Wanted: a folding back support for the seat of an outdoor clay target thrower, 2,000 a year. The datum is the hinge axis, with heights measured upward from it.

- The seat has a pair of ears on each side, centred 128 mm from the middle, with 34.4 mm between them at the foot. A 5 mm pin passes through each pair.
- The seat's underside is 43 mm below the hinge. Its rear wall stands just in front of this part's lower ends and can serve as a stop. In plan that wall is an arc of about 1,200 mm radius, hollow toward the sitter. At the seat's underside it lies 9 mm in front of the hinge axis between the ears of each pair, and it leans forward by 2 degrees. Between the two pairs, the seat instead runs on to 13.5 mm behind the axis.
- The part folds forward by 85 degrees and then rests on the seat.
- It supports the sitter's back between about 160 and 340 mm above the hinge.
- A push of 300 N to the rear, 250 mm above the hinge, must be held without a latch.
- It stays out in rain and sun.

Without a latch, the push has to end in a stop below the hinge. Both uprights therefore run on 38 mm below the pins as heels, which bear on the seat's rear wall. Each upright carries 150 N × 250 mm = 37.5 N m at the hinge. It is about 32 mm deep just above there and thins to 13 mm at the top, as the moment falls.

Uprights and panel are one PP-GF30 injection moulding, open to the rear. The grade must be black and UV-stabilised, as plain polypropylene turns brittle in the sun. Behind a 3.2 mm skin, the uprights have side walls near 2.9 mm and a lattice of diagonal ribs, which stiffens the open channel against twisting. The panel is 310 mm wide, from 163 to 337 mm up, and is swept round the sitter on the seat's own curve.

The uprights are about 33.5 mm wide at their lower front edges, which leaves 0.5 mm a side at the ears' feet. Walls have 0.6 degrees of draft toward the rear. The 5.3 mm hinge holes lie across the draw and are drilled.

The model, in CadQuery:

```python
"""Backrest."""

from math import atan2, degrees, hypot
import cadquery as cq

HINGE_UP = 43
HINGE_PIN = 5
SKIN, RIB, DRAFT = 3.2, 2.4, 0.6
CURVE_R, POST_X, POST_W, POST_WALL, HEEL = 1200, 128, 34, 2.9, -38
PANEL_W, PANEL_Z, PANEL_R, PANEL_EDGE, PANEL_PROUD, RIM = 310, (163, 337), 12, 2.4, 0.3, 12
BACK_FRONT = [(2, -HINGE_UP), (3.3, -6), (-3, 13), (2, 24), (-7, 42), (-13, 105), (-8, 163), (7, 250), (16, 343)]
POST_REAR = [(-21, -HINGE_UP), (-39, 45), (-41, 110), (-34, 164), (-17, 252), (3, 343)]
RIB_REAR = [(-22, 155), (-16, 252), (2, 343)]
LATTICE, BACK_BOSS_IN = (52, 110, 160), 21
EJECTOR_D, EJECTOR_ZS = 5.6, (-22, 34, 324)  # round pads on the ribs of the uprights


def behind(side_line, shift=0):
    """All that lies behind a side line of the backrest."""
    line = [(y - shift, z) for y, z in side_line]
    profile = cq.Workplane("YZ")
    if side_line is BACK_FRONT:  # heel, hinge lobe and the nib above it
        profile = (
            profile.polyline(line[:4])
            .spline(line[4:5], tangents=[(-1, 1), (-0.2, 1)], includeCurrent=True)
            .spline(line[5:], tangents=[(-0.2, 1), (0.06, 1)], includeCurrent=True)
        )
    else:
        profile = profile.spline(line)
    return (
        profile.polyline(
            [(line[-1][0], 420), (-100, 420), (-100, -100), (line[0][0], -100)], includeCurrent=True
        )
        .close()
        .revolve(24, (CURVE_R, 0, 0), (CURVE_R, 1, 0))
        .rotate((0, CURVE_R, 0), (0, CURVE_R, 1), -12)
    )


def drafted(x, z, w, h, radius=0, angle=0, pocket=False):
    """A prism through the backrest: a wall narrows toward the rear, a pocket widens."""
    if pocket:
        start = cq.Workplane(cq.Plane((x, -44, z), (-1, 0, 0), (0, 1, 0)))
    else:
        start = cq.Workplane("XZ", origin=(x, 30, z))
    outline = cq.Sketch().rect(w, h, angle)
    if radius:
        outline = outline.vertices().fillet(radius)
    return start.placeSketch(outline).extrude(74, taper=DRAFT)


def web(a, b):
    dx, dz = b[0] - a[0], b[1] - a[1]
    return drafted(a[0] + dx / 2, a[1] + dz / 2, hypot(dx, dz), RIB, angle=degrees(atan2(dz, dx)))


def cone(x, z, front_r, rear_r, length):
    """A round cone that runs from the front toward the rear."""
    return cq.Workplane(
        obj=cq.Solid.makeCone(front_r, rear_r, length, cq.Vector(x, 30, z), cq.Vector(0, -1, 0))
    )


def group(parts):
    """Several bodies on one stack."""
    return cq.Workplane("XY").newObject([part.val() for part in parts])


drilled = True

low, high = PANEL_Z
mid, left, right = (low + high) / 2, POST_X - POST_W / 2 + 1.5, POST_X + POST_W / 2 - 1.5
hollow = behind(BACK_FRONT, SKIN)
bosses = (low + BACK_BOSS_IN, high - BACK_BOSS_IN)

# the pockets of one upright
webs = [((POST_X, HEEL), (POST_X, high))] + [((left, z), (right, z)) for z in LATTICE[1:]]
for z0, z1 in (*zip(LATTICE, LATTICE[1:]), (mid + 6, high - 2)):
    webs += [((left, z0), (right, z1)), ((right, z0), (left, z1))]
pads = [(POST_X, z) for z in EJECTOR_ZS] + [(x, z) for x in (left, right) for z in (*LATTICE[1:], mid)]
lattice = (
    drafted(POST_X, (HEEL + high) / 2, POST_W - 2 * POST_WALL, high - HEEL - 2 * POST_WALL, pocket=True)
    .cut(group([web(*ends) for ends in webs]))
    .cut(group([cone(x, z, EJECTOR_D / 2, EJECTOR_D / 2 - 0.8, 75) for x, z in pads]))
    .intersect(hollow)
)

pins = group([cone(0, z, 1.6, 2.3, 64) for z in bosses])

posts = (
    cq.Workplane("XY")
    .union(group([drafted(side * POST_X, (HEEL + high) / 2, POST_W, high - HEEL) for side in (-1, 1)]))
    .cut(behind(POST_REAR))
    .intersect(behind(BACK_FRONT))
)

ribs = (
    cq.Workplane("XY")
    .union(group([web((side * left, mid), (0, z)) for side in (-1, 1) for z in (low + 2, high - 2)]))
    .union(group([web((-left, mid), (left, mid)), web((0, low + 1), (0, high - 1))]))
    .union(group([cone(0, z, 4.4, 3.7, 64) for z in bosses]))
    .cut(behind(RIB_REAR))
    .intersect(behind(BACK_FRONT, SKIN / 2))
)

room = (
    drafted(0, mid, PANEL_W - 2 * SKIN, high - low - 2 * SKIN, PANEL_R - SKIN, pocket=True)
    .cut(web((-PANEL_W, mid), (PANEL_W, mid)))
    .intersect(hollow)
)
part = (
    drafted(0, mid, PANEL_W, high - low, PANEL_R)
    .intersect(behind(BACK_FRONT, -PANEL_PROUD))
    .faces(">Y")
    .edges()
    .fillet(PANEL_EDGE)
    .cut(behind(BACK_FRONT, RIM))
    .cut(room)
    .union(group([posts, ribs]))
    .cut(group([lattice, lattice.mirror("YZ")]))
    .cut(group([cone(0, z, 1.6, 2.3, 64).intersect(hollow) for z in bosses]))
)
if drilled:
    part = part.cut(cq.Workplane("YZ").circle((HINGE_PIN + 0.3) / 2).extrude(PANEL_W, both=True))

result = part
```
